A servo motor's resolver has a loose rotor that is slipped on the shaft's rear end. This part clamps it there. Zero is the resolver rotor's rear face.

- Resolver rotor: 20 outside, 10 bore, resting against a shoulder at its far end.
- Shaft: ends 2.5 mm below zero, with an M4 thread in its centre.
- An M4 cap screw, head 4 high, and a lock washer 0.9 thick sit on top.
- A fixed cover lies 7.5 mm above zero.
- It spins at up to 3,000 rpm and must sit centrally and never loosen.
- 500 a year.

Screw head and washer take 4.9 of the 7.5 mm, which leaves 2.6. A flange 1.5 thick keeps 1.1 mm of air under the cover. It is 15 across, so it presses on the rotor's face from the 10 bore outward and stays well inside its 20 rim.

A spigot, 9.8 across and 2 long, centres the cap in the bore. It stops half a millimetre above the shaft's end, so all of the screw's pull goes into the resolver's rotor. A chamfer leads it in, and the screw hole is 4.5.

All of it is round, so it is turned spigot outward from free-cutting bar, parted off, tumbled and zinc plated.

CAD program (CadQuery, mm):

```python
"""Resolver cap. z = 0 is the face that bears on the resolver's rotor."""

import cadquery as cq

EDGE = 0.3  # broken edge
M4_CLEAR = 4.5
CAP_D = 15
CAP_T = 1.5
CAP_SPIGOT_D = 9.8
CAP_SPIGOT_H = 2

spigot = cq.Workplane("XY").circle(CAP_SPIGOT_D / 2).extrude(-CAP_SPIGOT_H)

result = (
    cq.Workplane("XY")
    .circle(CAP_D / 2)
    .extrude(CAP_T)
    .union(spigot)
    .faces("<Z")
    .edges()
    .chamfer(EDGE)
    .faces("<Z")
    .workplane()
    .hole(M4_CLEAR)
)
```
